The last pitch joint of a robot arm has an open side, through which fitters reach the cables. It needs a lid.

Datum: the pitch axis, with z toward the tool.

- The lid sits on a foam gasket that is squeezed to 1 mm. The gasket's outline is a circle of 64 mm radius round the axis, which runs through hollow flanks of 80 mm radius into a tail 108 wide. The tail ends at z = 79 with 16 mm corners.
- M4 threads in the link at (x, z) = (±27.4, −50), (±57, 0) and (±46.5, 66). M4 × 12 screws should enter about 7 mm.
- Cables loop out of the opening and move as the joint turns. Leave at least 20 mm of height over the axis.
- A 200 V motor plug lies underneath, so the material must not keep burning.
- Tightening the screws must not crush the foam.
- The hall is dusty, and people knock against the arm. We need 200 a year, and the mould must stay simple.

A domed shell over a teardrop outline is a natural moulding. I choose flame-retardant PC-ABS, which is tough and takes paint. The wall is 3 mm at the crown and the rim, about 4 on the shoulder between them, 2.7 in the flat toward the tool and 2 round the screw pockets. The sides have about 2° of draft and the screw pockets 1°, all in one direction, so the mould needs no slides.

The dome stands 34 mm above the gasket at the axis and leaves 31 inside. Toward the tool it falls away in a sloping flat over the short tail. The inside corners there are rounded by 1.5 mm.

The six screw heads sit in pockets 10 mm wide, on 4 mm of plastic. The screws lie 7 mm inside the outline, so a closed pocket would leave only a 2 mm sliver outside it. I open the pockets to the rim instead. Under each screw a collar, 6.6 mm across and 1 mm long, passes through the foam and stands on the link. The screw then clamps plastic on metal, and the gasket is squeezed to the same 1 mm as long as the collar isn't crushed. The collar's tip, 6.4 mm across round a 4.5 mm hole, has 16 mm². At 0.5 N m a screw pulls with about 0.5 / (0.2 × 0.004) = 625 N and presses the tip with 38 MPa; PC-ABS yields at about 55. The 3 N m that is usual for a steel M4 screw would crush it, so these screws must be tightened to 0.5 N m. The screw enters 12 − 4 − 1 = 7 mm.

CAD program (build123d, mm):

```python
"""Cover 6. The pitch axis is y, and y = 0 lies on top of the squeezed gasket."""

import math
from bisect import bisect
from types import SimpleNamespace as Sizes
from build123d import *

HAND = 180
ROLL_GAP = 1  # between two links at a roll joint
CLEARANCE = {2.5: 2.7, 3: 3.4, 4: 4.5, 5: 5.5, 6: 6.6, 8: 9, 12: 14}
HEAD = {2.5: 4.5, 3: 5.5, 4: 7, 5: 8.5, 6: 10, 8: 13}  # ISO 4762
DRAFT = math.tan(math.radians(2))
ROOM = 3  # from a face that stays as cast to whatever moves past it
BOLTS, FIRST_BOLT = 12, 15  # on both circles of a reducer; some sizes are sold with 16 or 18 holes
PILOT = 3  # depth of the recess that takes an output ring
WAVE_DROP = 8.5
PRELOAD_ROOM = 1.5
SEAL_FLOOR = 1
TAIL_STEP = 2.5
RETAINER_W = 5.5
RETAINER_NIP = 0.2
RETAINER_BOLTS = 6
CAP_HEIGHT = 10
ENCODER_OUTLET = (19, 7)
DISC_GAP = 6
ENCODER_PLUG = (8, -11.5)
SOCKET_WALL = 1.5
EARTH_RUN = 20  # from an actuator's earth screw to the motor's lead


def connector(pitch):
    """An in-line connector of 2 x 3 poles: the socket's section and half length; the plug's nose is as long as its grip."""
    return Sizes(pitch=pitch, w=3 * pitch + 2 * SOCKET_WALL, h=2 * pitch + 2 * SOCKET_WALL, half=3 * pitch, nose=2.5 * pitch)


def actuator(name, **sizes):
    a = Sizes(name=name, **sizes)
    a.stack_top = -a.wall - 1 - a.winding
    a.frame_end = a.stack_top - a.stack - a.winding - 1
    a.core = a.frame_end - a.brake  # the back of the brake
    a.rear = a.core - CAP_HEIGHT
    a.lip = -a.wall  # the rear bearing's back
    a.spring_z = a.lip + a.bearing_w
    a.seal_z = a.spring_z + PRELOAD_ROOM + SEAL_FLOOR
    a.front_z = a.seal_z + a.seal_w + 2  # the front bearing's back
    a.clip_z = a.front_z + a.bearing_w
    a.hub_r, a.hub_end = a.bearing_r + RETAINER_W, a.clip_z - RETAINER_NIP
    a.retainer_bolts = [polar(a.bearing_r + RETAINER_W / 2, 360 * (k + 0.5) / RETAINER_BOLTS) for k in range(RETAINER_BOLTS)]
    a.shaft_end = a.length - WAVE_DROP
    a.brake_hub = a.frame_end - a.brake / 2
    a.disc_hub = a.brake_hub - 0.5
    a.brake_bolt_r = (a.stator_r + a.body_r) / 2
    a.lining_r = a.lead_r - a.lead_slot / 2 - 2
    a.magnet_r = a.gap_r - a.gap
    a.yoke_r = a.magnet_r - a.magnet
    a.tail_r = a.shaft_r - TAIL_STEP
    a.disc_r = a.shaft_r + 9.5
    a.duct_r = a.bore_r - 1
    a.lid_r = a.eye_r + 3.5
    a.lead_at, a.outlet_at = polar(a.lead_r, a.lead_turn), (ENCODER_OUTLET[0], -a.disc_r - ENCODER_PLUG[0])
    a.earth_at = polar(a.lead_r, a.lead_turn - math.degrees(EARTH_RUN / a.lead_r))
    a.keyway_r = a.tail_r + a.key - a.key_depth + 0.2  # the floor of a hub's keyway
    a.set_screw_z = a.core - DISC_GAP / 2
    a.key_z = a.brake_hub + 1 + a.key_length / 2
    a.spot_r = a.out_bolt_r + HEAD[a.out_bolt] / 2 + 2  # the machined ring under the output screws
    return a


def polar(radius, angle):
    return radius * math.cos(math.radians(angle)), radius * math.sin(math.radians(angle))


LARGE = actuator(  # axes 1 and 2, on a size 45 strain wave gear
    "Large", frame="cast iron", gear=45, ratio=120, rated=523, peak=1070, moment=797, motor_nm=7, brake_nm=10,
    gear_r=95, ring=40, length=54, bolt_r=90, bolt=6, bolt_length=65, flex_r=57, spigot_r=79,
    out_r=77.5, out_bolt_r=70, out_bolt=8, out_bolt_length=25, floor=11, eye_r=56, dowel=6, dowel_length=20,
    body_r=84, flange=12, wall=9, seat=22,
    bore_r=26, shaft_r=32.5, bearing=6813, bearing_r=42.5, bearing_w=10, seal_r=40, seal_w=8, rear_bearing=6812, rear_r=39, collar_r=37, wave_bolt_r=33,
    spring=(0.7, 4.2, 4), preload=150, duct_seal_r=29, end_r=28, shim_r=35, lead=6, copper=1, lead_slot=8, lead_turn=70,
    stator_r=75, gap_r=54, gap=0.5, magnet=4.5, stack=20, winding=7, key=4, key_depth=2.5, key_length=28,
    brake=22, brake_bolt_length=25, lead_r=68, connector=connector(4.2), amps=13, bundle=11, bush_r=16, saddle_r=16, saddle_at=69,
    grams=Sizes(housing=2700, output=1900, wave=850, stack=1150, windings=800, magnets=220, core=1700, coil=330, armature=310, lining=130, hub=100))
MEDIUM = actuator(  # axes 3 and 4, on a size 32 strain wave gear
    "Medium", frame="cast iron", gear=32, ratio=120, rated=178, peak=459, moment=580, motor_nm=3, brake_nm=5,
    gear_r=71, ring=30, length=42, bolt_r=66, bolt=5, bolt_length=50, flex_r=40.5, spigot_r=57,
    out_r=55, out_bolt_r=50, out_bolt=5, out_bolt_length=20, floor=10, eye_r=40, dowel=5, dowel_length=16,
    body_r=61, flange=10, wall=7, seat=17,
    bore_r=18.5, shaft_r=25, bearing=6810, bearing_r=32.5, bearing_w=7, seal_r=31, seal_w=7, rear_bearing=6809, rear_r=29, collar_r=28.5, wave_bolt_r=24.5,
    spring=(0.5, 3.4, 4), preload=110, duct_seal_r=21, end_r=21, shim_r=26, lead=4.5, copper=0.5, lead_slot=6, lead_turn=60,
    stator_r=54, gap_r=39, gap=0.5, magnet=3.5, stack=16, winding=5.5, key=4, key_depth=2.5, key_length=22,
    brake=18, brake_bolt_length=20, lead_r=48, connector=connector(3.5), amps=12, bundle=7.5, bush_r=12, saddle_r=12.5, saddle_at=125,
    grams=Sizes(housing=1250, output=760, wave=260, stack=480, windings=330, magnets=100, core=700, coil=130, armature=140, lining=40, hub=60))
SMALL = actuator(  # axes 5 to 7, on a size 25 strain wave gear
    "Small", frame="aluminium 6061-T6", gear=25, ratio=80, rated=75, peak=178, moment=258, motor_nm=1.3, brake_nm=2.5,
    gear_r=55, ring=24, length=32, bolt_r=51, bolt=4, bolt_length=40, flex_r=31.5, spigot_r=44,
    out_r=42.5, out_bolt_r=38.5, out_bolt=4, out_bolt_length=16, floor=8, eye_r=31, dowel=4, dowel_length=12,
    body_r=46.5, flange=8, wall=6, seat=15,
    bore_r=12, shaft_r=17.5, bearing=6807, bearing_r=23.5, bearing_w=7, seal_r=21, seal_w=4, rear_bearing=6806, rear_r=21, collar_r=20.5, wave_bolt_r=17.25,
    spring=(0.5, 2.8, 3), preload=80, duct_seal_r=14, end_r=14, shim_r=20, lead=4.5, copper=0.5, lead_slot=6, lead_turn=60,
    stator_r=40, gap_r=28, gap=0.4, magnet=3, stack=12, winding=4, key=3, key_depth=1.8, key_length=18,
    brake=14, brake_bolt_length=16, lead_r=36, connector=connector(3), amps=8, bundle=5.5, bush_r=8.5, saddle_r=10, saddle_at=71,
    grams=Sizes(housing=600, output=340, wave=100, stack=210, windings=140, magnets=45, core=320, coil=50, armature=60, lining=15, hub=30))
ACTUATORS = {1: LARGE, 2: LARGE, 3: MEDIUM, 4: MEDIUM, 5: SMALL, 6: SMALL, 7: SMALL}
GASKET = 1
COVER_WALL, COVER_SEAT, COVER_STOP_R = 3, 4, 3.3
COVER_SKIRT, COVER_POCKET = 5, 10
SCREW_INSET = 7
BACK_SCREWS, FRONT_SCREWS = (195, 225, 255, 285, 315, 345), (45, 75, 105, 135)
LINKS = {
    1: Sizes(r=106, seam=-10, rim=80, tail=78, neck=70, end=150, corner=14, slope=0.5, length=198, wall=8, land=15, lip=5, shelf=111, relief=3, flare=(26, 0.35), output=-60,
             rows=[(35, 0, -40, 30, 4), (80, 0, -60, 22, 3), (112, -1, -94, 6, 2.2), (138, 25, -104, 0, 2), (164, 27, -105, 0, 2)],
             column=[(98, 126), (106, 134), (109, 146), (109, 168), (111, 170), (111, 198)],
             screws=(-98, -69, 0, 84, 128), bossed=(), end_screws=(), access=14, boss=22, plugs=(125, 118, 112), driver=8, port=None,
             blend=12, pads=[], zero=(-1, 90, 111),
             dome=[(0, 42), (0.4, 40), (0.7, 34), (0.9, 24), (1.1, 8)], rise=[(0, 26), (90, 27), (150, 29)], full=5, facet=None),
    2: Sizes(r=107, seam=12, rim=88, tail=86, neck=200, end=153, corner=50, slope=0.6, length=246, wall=8, land=15, lip=7.5, shelf=110, relief=3, flare=(56, 0.15), output=60,
             rows=[(5, 0, -10, 50, 4), (80, 0, -40, 40, 3), (112, -10, -66, 16, 2.2), (138, -6, -80, 0, 2), (176, -5, -81, 0, 2)],
             column=[(52, 110), (72, 121), (81, 131), (85, 144), (85, 198), (88, 200), (88, 218), (86, 220), (86, 246)],
             screws=(-80, -22, 50, 112), bossed=(), end_screws=(32,), port=None,
             blend=20, pads=[((-89, 180), (-89, 246), 0, 16), ((-98, 42), (-86, 92), 60, 36)], zero=(-1, 180, 89),
             dome=[(0, 48), (0.4, 47.5), (0.66, 45), (0.85, 30), (1.1, 8)], rise=[(0, 24), (100, 24), (153, 15)], full=3.5, facet=None),
    3: Sizes(r=83, seam=-4, rim=78, tail=63, neck=130, end=212, corner=22, slope=0.5, length=243, wall=7, land=14, lip=7, shelf=90, relief=5, flare=(3, 0.65), output=-40,
             rows=[(20, 0, -14, 40, 4), (88, 0, -14, 35, 3.5), (120, 3, -40, 20, 2.6), (152, 18, -84, 2, 2.2), (180, 24, -88, 0, 2), (228, 24, -87, 0, 2)],
             column=[(76, 163), (86, 176), (90, 194), (90, 243)],
             screws=(-75, -44, 25, 87, 150), bossed=(4,), end_screws=(40,), access=10, boss=18, plugs=(124, 127, 131), driver=6, port=(92, 213),
             blend=10, pads=[((92, 190), (92, 243), 0, 18)], zero=(1, 0, 92),
             dome=[(0, 40), (0.4, 38), (0.7, 33), (0.9, 27), (1.2, 14)], rise=[(0, 28), (70, 26), (212, 25)], full=2.8, facet=(160, 12)),
    4: Sizes(r=83, seam=6, rim=68, tail=51, neck=420, end=199, corner=14, slope=0.5, length=261, wall=7, land=14, lip=7.5, shelf=89, relief=3, flare=(0, 0), output=40,
             rows=[(2, 0, -6, 40, 5), (90, 0, 0, 40, 4), (132, 0, -2, 35, 3.5), (158, 2, -36, 14, 2.3), (182, 6, -55, 4, 2), (222, 10, -61, 0, 2)],
             column=[(46, 171), (57, 182), (63, 194), (65, 208), (65, 232), (67, 234), (67, 240), (65, 242), (65, 252), (68, 254), (68, 261)],
             screws=(-62, -3, 64, 123, 188), bossed=(), end_screws=(), port=None,
             blend=14, pads=[], zero=(1, 180, 68),
             dome=[(0, 39), (0.4, 37), (0.7, 30), (0.9, 21), (1.1, 10)], rise=[(0, 37), (70, 34), (140, 22), (199, 10)], full=3, facet=None),
    5: Sizes(r=65, seam=-2, rim=58, tail=49, neck=60, end=136, corner=12, slope=0.5, length=158, wall=6, land=13, lip=7.5, shelf=70, relief=3, flare=(26, 0.3), output=-26,
             rows=[(15, 0, -8, 30, 4), (68, 0, -8, 30, 3.5), (92, 0, -32, 20, 2.3), (118, 5, -50, 8, 2.1), (146, 13, -62, 0, 2)],
             column=[(48, 116), (60, 123), (65, 132), (65, 149), (68, 151), (68, 158)],
             screws=(-47, 0, 60, 125), bossed=(2,), end_screws=(), access=8, boss=15, plugs=(100, 106, 112), driver=6, port=(67, 139),
             blend=10, pads=[((67, 128), (67, 149), 0, 16), ((50, 82), (50, 100), 38, 18)], zero=(-1, 0, 68),
             dome=[(0, 33), (0.4, 31), (0.7, 25), (0.9, 17), (1.1, 8)], rise=[(0, 32), (70, 29), (136, 25)], full=2.4, facet=(82, 9)),
    6: Sizes(r=65, seam=4, rim=55, tail=54, neck=80, end=79, corner=16, slope=1, length=151, wall=6, land=13, lip=7.5, shelf=68, relief=3, flare=(22, 0.2), output=26,
             rows=[(12, 0, -8, 30, 4), (45, 0, -30, 26, 3), (68, -2, -54, 12, 2.4), (118, 6, -60, 4, 2)],
             column=[(49, 70), (62, 81), (66, 98), (66, 128), (63, 134), (61, 135), (61, 151)],
             screws=(-50, 0, 66), bossed=(), end_screws=(), port=None,
             blend=10, pads=[], zero=(-1, 270, 61),
             dome=[(0, 34), (0.4, 32), (0.7, 26), (0.9, 19), (1.1, 11)], rise=[(0, 32), (45, 29), (79, 23)], full=2.6, facet=(52, 10)),
}
for number, link in LINKS.items():
    link.forks = number % 2 == 1  # links 1, 3 and 5 house a pitch actuator and stand on a roll output; the others the reverse
    link.pitch, link.roll = (ACTUATORS[number + 1], ACTUATORS[number]) if link.forks else (ACTUATORS[number], ACTUATORS[number + 1])
    link.ledge = link.end + math.ceil(DRAFT * (link.tail - link.corner) + 0.5)
    link.roll_output = link.length - PILOT if link.forks else link.length + ROLL_GAP + PILOT
    link.sweep = LINKS[number + 1 if link.forks else number - 1].r + ROOM  # for the other barrel of the pitch joint
    link.skimmed = not link.forks and link.pitch.length - PILOT - link.pitch.ring - link.pitch.bolt < ROOM
    link.driven = link.roll if link.forks else link.pitch
    link.spot_r = link.driven.spot_r + (0 if link.forks else 5)  # with room for the clamp's leg
    link.bolts = [polar(link.driven.out_bolt_r, turn) for turn in (FRONT_SCREWS + BACK_SCREWS if link.forks else range(FIRST_BOLT, 360, 360 // BOLTS))]
FLANGE = 13
LINKS[6].roll_output = HAND - FLANGE


def profile(points, axis=Axis.Z):
    """The half section of a round body, from (radius, height) points."""
    return Face(Wire.make_polygon([(0, r, h) if axis == Axis.Z else (0, h, r) for r, h in points]))


def curve(rows, at):
    """The row at a place between the given ones, on curves that never overshoot them."""
    rates = [[(v - u) / (b[0] - a[0]) for u, v in zip(a, b)] for a, b in zip(rows, rows[1:])]
    slopes = [rates[0], *([2 * p * q / (p + q) if p * q > 0 else 0 for p, q in zip(a, b)] for a, b in zip(rates, rates[1:])), rates[-1]]
    at = min(max(at, rows[0][0]), rows[-1][0])
    k = min(bisect([row[0] for row in rows], at), len(rows) - 1) - 1
    h = rows[k + 1][0] - rows[k][0]
    t = (at - rows[k][0]) / h
    return [(1 + 2 * t) * (1 - t) ** 2 * a + t * (1 - t) ** 2 * h * p + t * t * (3 - 2 * t) * b + t * t * (t - 1) * h * q
            for a, b, p, q in zip(rows[k], rows[k + 1], slopes[k], slopes[k + 1])][1:]


def neck_span(link):
    """Where the teardrop's hollow neck leaves the circle, and where it runs into the straight tail."""
    r = link.r - 1
    straight = math.sqrt((r + link.neck) ** 2 - (link.tail + link.neck) ** 2)
    return straight * r / (r + link.neck), straight


def half_width(link, z, inset=0):
    """Half the width of the teardrop at z."""
    r, (start, straight) = link.r - 1 - inset, neck_span(link)
    if z < start * r / (link.r - 1):
        return math.sqrt(max(r * r - z * z, 0))
    return link.tail + link.neck - math.sqrt((link.neck + inset) ** 2 - max(straight - z, 0) ** 2)


def rim_width(link, z, inset=0):
    """The same, with the round corners of the tail's end."""
    corner = max(link.corner - inset, 3)
    past = max(z - (link.end - inset - corner), 0)
    return half_width(link, z, inset) - corner + math.sqrt(max(corner * corner - past * past, 0))


def rim_screws(link):
    """x, z of each cover screw, and the angle in which its pocket opens."""
    found = []
    for z in link.screws:
        x = rim_width(link, z, SCREW_INSET)
        if x < 1:
            found.append((0, z, -90))
            continue
        turn = math.degrees(math.atan2(rim_width(link, z - 0.5, SCREW_INSET) - rim_width(link, z + 0.5, SCREW_INSET), 1))
        found += [(x, z, turn), (-x, z, 180 - turn)]
    return found + [(side * x, link.end - SCREW_INSET, 90) for x in link.end_screws for side in (1, -1)]


def toward_y(y, way):
    """A plane across the pitch axis whose normal points along way, and whose y is the link's z."""
    return Plane(origin=(0, y, 0), x_dir=(-way, 0, 0), z_dir=(0, way, 0))


def cover_section(link, z, wall):
    """A cover across z: the dome over the barrel flows into the lower tail, and both roll down to the skirt."""
    wide, r, skirt = rim_width(link, z, wall), link.r - 1 - wall, COVER_SKIRT - wall
    rise, short = curve(link.rise, z)[0], min((link.end - wall - z) / link.corner, 1)
    foot = -1 - wall
    points = [Vector(wide, foot, z), Vector(wide, (foot + skirt) / 2, z)]
    for t in (k * math.pi / 24 for k in range(13)):
        across = math.cos(t)
        reach = math.hypot(wide * across, z) / r
        edge = across if z > 0 else min(reach, 1)
        dome = curve(link.dome, reach)[0] * (1 - edge ** 14) ** 0.5
        tail = rise * (1 - edge ** link.full) ** 0.45
        height = (dome ** 12 + tail ** 12) ** (1 / 12) if link.facet is None and rise < 30 else max(dome, tail)
        height *= (1 - COVER_SKIRT / link.dome[0][1]) * (1 - 0.35 * (1 - short) ** 2)
        points.append(Vector(wide * across, skirt + height, z))
    points += [Vector(-v.X, v.Y, z) for v in points[-2::-1]]
    points = [Vector(v.X * (1 - DRAFT * v.Y / wide), v.Y, z * (1 - DRAFT * v.Y / max(link.end, link.r))) for v in points]
    top = Edge.make_spline(points, parameters=list(range(len(points))))
    return Face(Wire([top, Edge.make_line(top @ 1, top @ 0)]))


def cover_body(link, wall=0):
    r, end = link.r - 1 - wall, link.end - wall
    stations = [-r * math.cos(math.radians(6 + 7 * k)) for k in range(13)]
    corner = link.corner - wall
    count = round((end - corner) / r * 9)
    stations += [(end - corner) * k / count for k in range(1, count)] + [end - corner * (1 - math.sin(math.radians(turn))) for turn in range(0, 76, 25 if corner < 30 else 15)]
    with BuildPart() as body:
        loft([cover_section(link, z, wall) for z in stations])
        if link.facet:
            start, low = link.facet
            high = curve(link.rise, start)[0] + 1
            fall = (low - high) / (link.end - start)
            corners = [(high - 1.1 * wall - 14 * fall, start - 14), (low - 1.1 * wall + 5 * fall, link.end + 5), (99, link.end + 5), (99, start - 14)]
            extrude(Face(Wire.make_polygon([(0, y, z) for y, z in corners])), 200, both=True, mode=Mode.SUBTRACT)
    return body.part


def pockets(link, width, floor):
    """A drafted slot round each cover screw, open toward the rim."""
    with BuildPart() as slot:
        for height in (floor, 60):
            with BuildSketch(Plane.XY.offset(height)):
                with Locations((6, 0)):
                    SlotCenterToCenter(12, width + DRAFT * (height - COVER_SEAT))
        loft(ruled=True)
    return [Location(toward_y(0, 1)) * Location((-x, z), 180 - turn) * slot.part for x, z, turn in rim_screws(link)]


def cover_room(link):
    with BuildPart() as room:
        add(cover_body(link, COVER_WALL))
        add(pockets(link, COVER_POCKET + 4, -9), mode=Mode.SUBTRACT)
        if link is LINKS[6]:  # its short tail ends steeply, so the inside corners are rounded
            fillet([edge for edge in room.edges() if edge.center().Y > 0], COVER_WALL / 2)
    return room.part


def cover_outside(link):
    with BuildPart() as outside:
        add(cover_body(link))
        split(bisect_by=toward_y(0, 1))
        add(pockets(link, COVER_POCKET, COVER_SEAT), mode=Mode.SUBTRACT)
        with Locations(toward_y(COVER_SEAT, 1)):
            with Locations([(x, z) for x, z, turn in rim_screws(link)]):
                Hole(CLEARANCE[4] / 2, COVER_SEAT + 1)
    return outside.part


def cover_stops(link):
    """A collar under each screw, which passes through the gasket and stands on the link."""
    with BuildPart() as stop:
        revolve(profile([(CLEARANCE[4] / 2, 0), (COVER_STOP_R, 0), (COVER_STOP_R - 0.1, -GASKET), (CLEARANCE[4] / 2, -GASKET)], Axis.Y), Axis.Y)
    return [Location(toward_y(0, 1)) * Pos(x, z) * Rot(90, 0, 0) * stop.part for x, z, turn in rim_screws(link)]


link = LINKS[6]

with BuildPart() as cover:
    add(cover_outside(link))
    add(cover_room(link), mode=Mode.SUBTRACT)
    add(cover_stops(link))

result = cover.part
```
